On top of a robot's swivelling housing, a 40 mm sleeve full of cables arches over from a tube, and something must hold its crown still and shield it from above. The support stands on a pad with two M6 threads at x = ±7 mm, y = 0; from there the pad runs from x = −60 to 14 mm, and the crown's centre lies at x = −50, y = 29 mm, 78 mm above it, with the sleeve running along x. A bought loop clip grips the sleeve: its M6 screw sits 32 mm to the side of the sleeve's centre and its foot 22 mm above that centre. A fitter may press down on the clip with 100 N, and 200 supports are needed a year.

The clip hangs from a roof whose underside is at 78 + 22 = 100 mm. With a leg on one side only, the sleeve can be laid in from the other, so the piece is a C of foot, leg and roof: one laser blank with two bends.

In 4 mm sheet the clip's M6 screw has four turns of thread and needs no nut. The leg is 44 mm wide. A push of 100 N acts 78 mm from it and bends it to 66 MPa. It also twists the 19 mm strip of foot between leg and screws, to about 60 MPa in shear. S355 bears both easily.

The leg stands 36 mm to the side of the foot's screws, and the roof, 76 × 92 mm, ends at x = −14 mm. Both screw heads therefore stay open to a straight key from above. Foot and roof widen only 2 mm beyond the bends, so the bends end cleanly.

The part in FreeCAD (millimetres):

```python
"""Cable hood."""

import FreeCAD as App
import Part
from FreeCAD import Vector

CLEARANCE = {3: 3.4, 4: 4.5, 5: 5.5, 6: 6.6, 8: 9, 10: 11, 12: 13.5, 16: 17.5, 20: 22}

HOOD_FOOT, HOOD_SHIFT = (-62, -29), -36  # the middle of its screws, and its leg from there
HOOD_TAPS = [(-7, 0), (7, 0)]
HOOD_T, HOOD_H, HOOD_TOP, HOOD_LEG = 4, 104, (76, 92), 44  # the top's length and width; the leg's width
HOOD_BACK, HOOD_TOE, HOOD_RELIEF = 19, 10, 2  # the foot reaches so far behind and before its screws; foot and top widen so far from the bends
ARCH_AT = (-112, 330)
TRUNK_CLIP = (39, 18, 32, 6)
HOOD_CLIP_TAP = Vector(ARCH_AT[0] - HOOD_FOOT[0], TRUNK_CLIP[2] - HOOD_FOOT[1], HOOD_H - HOOD_T)

t, back, flat = HOOD_T, -HOOD_BACK, 2 * HOOD_T + HOOD_RELIEF

side = [(HOOD_TOE, 0), (HOOD_TOE, t), (back + t, t), (back + t, HOOD_H - t), (back + HOOD_TOP[1], HOOD_H - t), (back + HOOD_TOP[1], HOOD_H), (back, HOOD_H), (back, 0)]
points = [Vector(HOOD_SHIFT - HOOD_LEG / 2, y, z) for y, z in side]
hood = Part.Face(Part.makePolygon(points + points[:1])).extrude(Vector(HOOD_LEG, 0, 0))
for at, r in ((back, 2 * t), (back + t, t)):
    bends = [e for e in hood.Edges
             if abs(e.CenterOfMass.x - HOOD_SHIFT) < 0.01 and abs(e.CenterOfMass.y - at) < 0.01]
    hood = hood.makeFillet(r, bends)

top = Part.makeBox(HOOD_TOP[0], HOOD_TOP[1] - flat, t,
                   Vector(HOOD_SHIFT + HOOD_LEG / 2 - HOOD_TOP[0], back + flat, HOOD_H - t))
foot = Part.makeBox(HOOD_TOE + 4 - HOOD_SHIFT, HOOD_TOE + HOOD_BACK - flat, t,
                    Vector(HOOD_SHIFT, back + flat, 0))
hood = hood.multiFuse([top, foot]).removeSplitter()

holes = [Part.makeCylinder(CLEARANCE[6] / 2, t, Vector(x, y, 0)) for x, y in HOOD_TAPS]
holes.append(Part.makeCylinder(TRUNK_CLIP[3] / 2, t, HOOD_CLIP_TAP))
for hole in holes:
    hood = hood.cut(hole)

result = hood
Part.show(result)
```
